- A teacher levels a compass needle by pushing this small piece along a slot with a fingernail; it must then stay put.
- Datum: the needle's upper face. The needle is 0.38 mm thick, and its slot is 12 mm long and 1.8 mm wide.
- Under the needle, a leaf spring 0.15 mm thick with a 1.3 mm hole travels with this piece. The spring's upper face must be held 0.73 mm below the datum; there it is deflected 0.215 mm and pulls with 2.7 N, or 4.3 N at worst.
- Travel along the slot: at least 9 mm, with the slot's ends as stops.
- Mass: 0.05 to 0.07 g, as it trims the needle together with the spring.
- Room: 2 mm above the needle and 2 mm below.
- Its base material must not be magnetic.
- 10,000 a year, for indoor use.

A shoulder rivet does all of this in one piece: its head slides on the needle, its shoulder runs in the slot, and its tail holds the spring. Brass C260 is non-magnetic and heads and spreads cold. At this volume, heading from wire wastes almost no metal; nickel plating follows.

The head is 3 mm across and 0.7 mm high, enough for a fingernail, and laps the slot by 0.6 mm a side. Its upper edge is rounded to 0.25 mm. The 1.6 mm shoulder has 0.1 mm of play a side and travels 12 − 1.6 = 10.4 mm.

The shoulder's length, 0.73 mm, sets the spring's height. It is held to ±0.075 mm, because that error alone changes the 0.215 mm deflection by 35%.

A 1.2 mm shank passes through the spring's hole. The tail, with a 0.7 mm hollow so that it spreads easily, forms a flange 1.9 mm across. The piece weighs about 0.06 g.

The part in FreeCAD (millimetres):

```python
"""Balance weight. The origin is under the head."""

from math import cos, radians, sin
import FreeCAD as App
import Part
from FreeCAD import Vector

BLADE_T = 0.38  # stock strip
WEIGHT_D = 3
WEIGHT_H = 0.7
WEIGHT_EDGE_R = 0.25
SHOULDER_D = 1.6
SHANK_D = 1.2
HOLLOW_D = 0.7
WEIGHT_FLANGE_D = 1.9
WEIGHT_FLANGE_T = 0.2
LEAF_T = 0.15
LEAF_ARM = 4
LEAF_ANGLE = 5  # of each arm, as fitted
LEAF_BEND_R = 0.5
LEAF_RISE = LEAF_ARM * sin(radians(LEAF_ANGLE)) + (2 * LEAF_BEND_R + LEAF_T) * (1 - cos(radians(LEAF_ANGLE)))
SHOULDER_L = BLADE_T + LEAF_RISE
shank_l = LEAF_T
spread = True

DOWN = Vector(0, 0, -1)

weight = Part.makeCylinder(WEIGHT_D / 2, WEIGHT_H)
top_edges = [e for e in weight.Edges if e.BoundBox.ZMin > WEIGHT_H / 2]
weight = weight.makeFillet(WEIGHT_EDGE_R, top_edges)
shoulder = Part.makeCylinder(SHOULDER_D / 2, SHOULDER_L, Vector(0, 0, 0), DOWN)
shank = Part.makeCylinder(SHANK_D / 2, SHOULDER_L + shank_l, Vector(0, 0, 0), DOWN)
weight = weight.fuse(shoulder).fuse(shank)
if spread:
    flange = Part.makeCylinder(
        WEIGHT_FLANGE_D / 2, WEIGHT_FLANGE_T, Vector(0, 0, -SHOULDER_L - shank_l), DOWN
    )
    weight = weight.fuse(flange)
hollow = Part.makeCylinder(HOLLOW_D / 2, WEIGHT_D, Vector(0, 0, -SHOULDER_L - LEAF_T), DOWN)
weight = weight.cut(hollow).removeSplitter()

result = weight
Part.show(result)
```
